This strip holds a glass unit into a window sash along one long rail, from the room side. Positions run inward from the rail's outer edge and back from its room face.

- The glass face is 7 mm back. The strip may cover it up to 46 mm in.
- The rail's pocket wall is 31 mm in. A groove in it runs outward to 20 mm in. Its mouth, from 31 to 29.5 mm in, is open from 3.5 to 5.8 mm back, and the wall in front of it is the groove's heel; past the heel it is open from 2.7 mm.
- A catch in the groove, from 23.5 to 25 mm in, closes it behind 5.0 mm.
- 655 mm is free between the side strips.
- Wind presses the glass toward the room with up to 0.1 N per mm of strip.
- It goes in without tools or glue, and must pry out for new glass.
- 40,000 a year.

A constant section that has to bend and spring back can be extruded in PVC and sawn square. I cut it to 654.4 mm, 0.3 mm short at each end.

A leg 1.5 mm thick reaches 10 mm into the groove. Its barb stands 0.5 mm behind the catch. To pass, the leg bends 0.5 mm, most sharply as the barb mounts the catch's near edge, 4.5 mm from the groove's heel. Clamped at the heel, it would strain by 3 x 1.5 x 0.5/(2 x 4.5²) = 5.6%, more than rigid PVC takes. But the heel only props it from the room side, so the 4 mm of leg between there and the strip's thick root bend too, and count as 3.2 mm under the full moment: 1.5 x 0.5/(2 x 4.5 x (4.5/3 + 3.2)) = 1.8%. A barb of 0.8 mm, which would fill the groove, would come to 2.8%, close to what rigid PVC takes, so a taller barb is out. The barb slopes at 45 degrees at the back, and so lets go when pried.

Wind pushes on the strip's inner edge, up to 15 mm in from the heel, and so tips the strip about the heel: the leg presses back against the catch, and the barb stays hooked. The leg bends under 0.1 x 15 = 1.5 N mm per mm of strip, a stress of 6 x 1.5/1.5² = 4 MPa, about a tenth of what rigid PVC bears. The visible face is 2 mm thick, and a 1.5 mm foot at its inner edge reaches back to the glass. That edge is rounded to 1.5 mm.

The model, in FreeCAD:

```python
"""Long bead."""

import FreeCAD as App
import Part
from FreeCAD import Vector

WIDTH = 813
WALL = 2
WEB = 1.5
INSET = 33
SASH_W = WIDTH - 2 * INSET
RECESS = 1
POCKET = 31
SIGHT = 46
GLASS_DEPTH = 7
LEG_TIP, LEG_DEPTH, LEG_T, CATCH, BARB = 21, 3.5, 1.5, 23.5, 0.5  # the bead's snap leg; its barb slopes both ways, so that it pries out
PLAY = 0.3

back, hook = LEG_DEPTH + LEG_T, CATCH - PLAY
section = [
    (POCKET, RECESS), (SIGHT, RECESS), (SIGHT, GLASS_DEPTH), (SIGHT - WEB, GLASS_DEPTH), (SIGHT - WEB, RECESS + WALL),
    (POCKET + WALL, RECESS + WALL), (POCKET + WALL, back), (hook, back), (hook - BARB, back + BARB),
    (hook - BARB - PLAY, back + BARB), (LEG_TIP, back - PLAY), (LEG_TIP, LEG_DEPTH), (POCKET, LEG_DEPTH),
]
length = SASH_W - 2 * (SIGHT + PLAY)

points = [Vector(-length / 2, y, z) for y, z in section]
bead = Part.Face(Part.makePolygon(points + points[:1])).extrude(Vector(length, 0, 0))
corner = [
    e for e in bead.Edges
    if all(abs(v.Y - SIGHT) < 1e-6 and abs(v.Z - RECESS) < 1e-6 for v in e.Vertexes)
]
result = bead.makeFillet(WEB, corner)

Part.show(result)
```
